A sprayer's 300 L tank is filled through a strainer basket under a screw cap. The neck carries both.

Datum: the tank's outer top face, at the neck's axis.
- Tank: polyethylene, wall 6 mm, with a 140 mm hole.
- Bought basket: 127.4 mm across, hanging from a rim 139.4 mm across and 2 mm thick.
- Bought cap: internal thread 146 x 4 mm, 28 mm deep. Its gasket seals on the basket's rim, and its skirt must not touch the tank.
- The joint with the tank must be tight against splashing and must not loosen.
- Farm chemicals, sunlight, and a cap turned hard by hand.

150 are needed each year.

Only polyethylene welds to polyethylene, so the neck is HDPE, turned from thick pressure pipe and spin-welded in. A spigot 140 mm across fills the hole and ends flush inside. A flange 156 mm across and 3 mm thick lies on the tank and gives the weld its area.

The bore is 128 mm, for the 127.4 mm basket. The rim rests on the top edge.

Height follows from the cap. With the rim on top, its skirt ends 26 mm below the neck's edge. At 30 mm high the neck keeps it 4 mm off the tank, and 1 mm off the flange.

The 146 x 4 thread starts above a relief 8 mm high and 140 mm across, where the tool runs out. The wall there is still 6 mm. A 3 mm chamfer at the top leads the cap on, and about 16 mm of full thread remains, four turns.

The part in FreeCAD (millimetres):

```python
"""Tank neck. Spin-welded into the tank's top; threaded 146 x 4 for the cap."""

import FreeCAD as App
import Part
from FreeCAD import Vector

TANK_WALL = 6
NECK_D = 146
NECK_H = 30
NECK_BORE, NECK_HOLE, NECK_FLANGE, NECK_RELIEF = 128, 140, (156, 3), 8


def spin(points):
    """Revolves a profile of (radius, z) about the z axis."""
    corners = [Vector(u, 0, v) for u, v in points]
    face = Part.Face(Part.makePolygon(corners + corners[:1]))
    return face.revolve(Vector(0, 0, 0), Vector(0, 0, 1), 360)


r, bore, hole, (flange, thick) = NECK_D / 2, NECK_BORE / 2, NECK_HOLE / 2, NECK_FLANGE
start = thick + NECK_RELIEF
piece = spin([(bore, -TANK_WALL), (hole - 1, -TANK_WALL), (hole, 1 - TANK_WALL), (hole, 0), (flange / 2, 0), (flange / 2, thick), (hole, thick), (hole, start), (r, start),
              (r, NECK_H - 3), (r - 3, NECK_H), (bore + 1, NECK_H), (bore, NECK_H - 1)])

result = piece
Part.show(result)
```
